This plate closes the bottom of a small field robot's hull and ties its two side plates together, 184 mm apart. Lengths run rearward from the robot's front axle. The side plates have holes for M6 screws, with 11 mm counterbores for the heads, at 125, 260, 395 and 510 mm, and 4 mm dowels standing 6 mm proud at 140 and 495. All lie on one line, 7 mm above the side plates' lower edges. The screws reach up to 12.5 mm in. Sloping plates at both ends leave room from 98 to 541 mm. A motor driver of 0.2 kg stands on top, centred at 450, with four M4 screws on 80 × 66 mm. The hull is racked on rough ground, and rain and dew get in and must get out. Two are needed a year.

The plate has to hold threads in its long edges, and that sets the thickness. In 12 mm, an M6 thread keeps 3 mm of metal on each side. I take 6061-T6, laser-cut to 440 × 186 mm. The long edges bear on the side plates, and a laser leaves them rough and slightly tapered, so they are milled to 184 mm before the plate is drilled and tapped. A folded sheet would be lighter, but it would need flanges or nuts to take the same screws.

Each edge has four M6 threads 15 mm deep, so the longest screw stops short of the end. Two 4.1 mm holes, 8 mm deep, take the dowels, which place the plate to 0.05 mm either way. The screws' clamping carries the racking by friction, and the dowels catch the plate should it slip. With the screws' line 7 mm up, the underside sits 1 mm above the side plates' edges. That leaves 1.5 mm of side plate below the counterbores. It doesn't keep stones off: the 12 mm plate has to take their knocks.

The driver gets four M4 threads right through. Two 10 mm drains lie on the middle line, near the ends, so water gets out whether the robot points up or down the hill.

The part in OpenSCAD (millimetres):

```openscad
// Floor plate.

$fn = 96;
eps = 0.01;

SIDES = [-1, 1];  // the right side mirrors the left
PITCH = 1;  // ISO coarse thread
INNER_D = 92;
CROSS_T = 12;
START_X = 100;  // start of the middle line
LENGTH = 440;
SCREW = 6;  // screw size
STATIONS = [25, 160, 295, 410];  // screws along it
CROSS_DOWEL = [4, 12];
CROSS_DOWEL_IN = 15;
DRIVER_AT = 450;
DRIVER_SCREWS = [80, 66];
DRAIN_D = 10;
DRAINS = [20, 420];

dowel_stations = [STATIONS[0] + CROSS_DOWEL_IN, STATIONS[len(STATIONS) - 1] - CROSS_DOWEL_IN];

// A blind hole down from the origin.
module hole(dia, depth) {
    translate([0, 0, -depth])
        cylinder(d = dia, h = depth + eps);
}

module through(dia) {
    cylinder(d = dia, h = CROSS_T + 2 * eps, center = true);
}

// A blind thread down from the origin, drilled three pitches deeper.
module tapped(size, depth) {
    hole(size, depth);
    hole(size - PITCH, depth + 3 * PITCH);
}

// Places its children on both edges, with z pointing out of the plate.
module on_edges(stations) {
    for (along = stations, side = SIDES)
        translate([along, side * INNER_D, 0])
            rotate([-90 * side, 0, 0])
                children();
}

module grid(size, centre = [0, 0]) {
    for (a = SIDES, b = SIDES)
        translate([centre[0] + a * size[0] / 2, centre[1] + b * size[1] / 2, 0])
            children();
}

// A plate between the side plates, tapped in both edges; x runs along it from its start.
module floor_plate() {
    difference() {
        translate([0, -INNER_D, -CROSS_T / 2])
            cube([LENGTH, 2 * INNER_D, CROSS_T]);

        on_edges(STATIONS)
            tapped(SCREW, 15);
        on_edges(dowel_stations)
            hole(CROSS_DOWEL[0] + 0.1, CROSS_DOWEL[1] / 2 + 2);

        grid(DRIVER_SCREWS, [DRIVER_AT - START_X, 0])
            through(4);

        // two drains
        for (x = DRAINS)
            translate([x, 0, 0])
                through(DRAIN_D);
    }
}

floor_plate();
```
